- Drives a scanner head through a round belt, from a small DC motor.
- Datum: the motor's mounting face, on its shaft.
- Shaft: 2 mm, knurled, ending at height 5.5; the pulley must stay on without screw or glue.
- Below: a floor up to height 1.5, with two screw heads 4 across and 1.6 high, 8.5 from the axis.
- Around: a pocket wall at radius 10.8.
- Belt: polyurethane, 1.5 mm round, centre at height 3.9. On the head it runs at 49.1 mm diameter, 44.5 away.
- The head turns at 7 rev/s and can be driven with up to 8 mN m. The motor runs at about 4,200 rpm unloaded on its 5 V, and should work near half of that.
- Indoors, 200 hours a year.
- 500 a year.

Half of 4,200 rpm is 35 turns a second, five times the head's 7. A belt diameter of 9.5 mm at the pulley gives 49.1 / 9.5 = 5.2, and leaves the motor 8 / 5.2 = 1.5 mN m to deliver at peak.

The part is turned from acetal rod. Groove and bore are cut in one chucking, so the belt runs true, and 500 small turned pieces need no mould.

The groove is a 60° vee with a floor 0.85 mm wide. At that width the belt touches both flanks as it reaches the floor, so it wedges for grip but cannot sink deeper and change the ratio.

The bore is 1.95 mm, a press fit on the knurled shaft, with a chamfer to start it. The body is 10.4 mm across and 3.8 long, from height 2 to 5.8. It clears the floor by 0.5 mm and the screw heads by 1.3 mm, and uses the shaft to its end.

The model, in build123d:

```python
"""Pulley. Its underside is z = 0, which lies 2 mm above the motor's mounting face."""

from math import radians, tan
from build123d import *

DRAFT = 1
BELT_D = 1.5
BELT_Z = 3.9
BELT_SMALL = 9.5
PULLEY_D, PULLEY_Z, PULLEY_H, PULLEY_BORE, VEE_FLOOR, VEE_ANGLE = 10.4, 2, 3.8, 1.95, 0.85, 60


def standing(radius, height):
    return Solid.make_cylinder(radius, height)


def lean(height, angle=DRAFT):
    return height * tan(radians(angle))


with BuildPart() as pulley:
    add(standing(PULLEY_D / 2, PULLEY_H))
    with BuildSketch(Plane.XZ):
        with Locations(((BELT_SMALL - BELT_D) / 2, BELT_Z - PULLEY_Z)):
            flank = VEE_FLOOR / 2 + lean(2, VEE_ANGLE / 2)
            Polygon((0, -VEE_FLOOR / 2), (2, -flank), (2, flank), (0, VEE_FLOOR / 2), align=None)
    revolve(axis=Axis.Z, mode=Mode.SUBTRACT)
    Hole(PULLEY_BORE / 2)
    chamfer(pulley.edges().group_by(Axis.Z)[0].sort_by(SortBy.RADIUS)[0], 0.3)

result = pulley.part
```
